- Pressure tube of a pulling oil cylinder that helps to lift a robot's arm.
- Positions along the axis, from the rear pivot:
  - 58 mm: face of the rear eye, which takes the pull.
  - 60 to 363 mm: swept by a 60 mm piston. Oil lies on the rod's side, air behind.
  - 355 to 405 mm: an oil manifold with a 77 mm bore feeds in at 380 mm. It seals 9 mm or more to each side of that, and an M75 x 2 nut, 13 mm thick, clamps it.
  - From 392 mm: a rod gland with a 62 mm spigot and an M65 x 1.5 thread, which starts at 409 mm.
- Highest pressure 350 bar; pull 63 kN.
- Seals slide in it at every arm stroke.
- 400 a year.

Everything here is round and the middle is empty, so the barrel starts as drawn S355 tube, which also welds well. It is turned, welded to the eye, then honed, so that welding cannot spoil the bore.

The outside is 80 mm, ending in a shoulder at 355 mm for the manifold. Ahead of that the seat is 76.96 mm. The thinnest wall under oil pressure lies between this seat and the 62 mm mouth: 35 MPa × (38.5² + 31²) / (38.5² − 31²) gives 164 MPa of hoop stress, less than half the yield.

Oil enters by a shallow waist and two 7 mm cross holes. They open into the wider mouth, so no seal is dragged over their edges. The weld has a 6 mm bevel and sits behind the piston, where there is only air. The barrel ends at 426 mm, with the nut's thread outside and the gland's inside.

CAD program (FreeCAD, mm):

```python
"""Balancer barrel."""

import FreeCAD as App
import Part
from FreeCAD import Vector

FIT = 0.04
BARREL = 80
BORE = 60
MOUTH = 62
BARREL_FROM, BORE_TO, BARREL_TO, HEAD_FROM, HEAD_TO = 58, 372, 426, 355, 405
WELD_BEVEL, HONING_RUN_OUT = 6, 4  # at the rear eye, on the dry side of the piston
GLAND_THREAD_FROM = 409
GLAND_THREAD = 65
GLAND_PITCH = 1.5
OIL_WAY_AT = (HEAD_FROM + HEAD_TO) / 2
OIL_WAY = 8
HEAD_BORE = 77
WAIST_DEEP = 1
WAIST_FLANK = 4
HEAD_THREAD = 75
HEAD_PITCH = 2


def turned(outside, inside):
    """Revolves a turned piece from its outside and its bore, both listed from the lower end up."""
    points = [Vector(r, 0, z) for r, z in [*outside, *inside[::-1]]]
    profile = Part.Face(Part.makePolygon(points + points[:1]))
    return profile.revolve(Vector(0, 0, 0), Vector(0, 0, 1), 360)


def groove(radius, floor, start, width):
    return [(radius, start), (floor / 2, start), (floor / 2, start + width), (radius, start + width)]


GLAND_CORE, HEAD_SEAT = (GLAND_THREAD - GLAND_PITCH) / 2, (HEAD_BORE - FIT) / 2
WAIST = [(HEAD_SEAT, OIL_WAY_AT - OIL_WAY / 2 - WAIST_FLANK), (HEAD_SEAT - WAIST_DEEP, OIL_WAY_AT - OIL_WAY / 2),
         (HEAD_SEAT - WAIST_DEEP, OIL_WAY_AT + OIL_WAY / 2), (HEAD_SEAT, OIL_WAY_AT + OIL_WAY / 2 + WAIST_FLANK)]
BARREL_PROFILE = ([(BARREL / 2 - WELD_BEVEL, BARREL_FROM), (BARREL / 2, BARREL_FROM + WELD_BEVEL), (BARREL / 2, HEAD_FROM), (HEAD_SEAT, HEAD_FROM), *WAIST, (HEAD_SEAT, HEAD_TO - 7),
                   *groove(HEAD_THREAD / 2, HEAD_THREAD - 1.5 * HEAD_PITCH, HEAD_TO - 2 * HEAD_PITCH, 2 * HEAD_PITCH), (HEAD_THREAD / 2, BARREL_TO - 1.4), (HEAD_THREAD / 2 - 1.4, BARREL_TO)],
                  [(BORE / 2 + 0.5, BARREL_FROM), (BORE / 2 + 0.5, BARREL_FROM + HONING_RUN_OUT - 1), (BORE / 2, BARREL_FROM + HONING_RUN_OUT), (BORE / 2, BORE_TO), (MOUTH / 2, BORE_TO + 4),
                   (MOUTH / 2, GLAND_THREAD_FROM - 7), (GLAND_CORE, GLAND_THREAD_FROM - 4), (GLAND_THREAD / 2, GLAND_THREAD_FROM - 4), (GLAND_THREAD / 2, BARREL_TO)])
BARREL_HOLE = Part.makeCylinder((OIL_WAY - 1) / 2, HEAD_BORE, Vector(-HEAD_BORE / 2, 0, OIL_WAY_AT), Vector(1, 0, 0))

barrel = turned(*BARREL_PROFILE).cut(BARREL_HOLE)

result = barrel
Part.show(result)
```
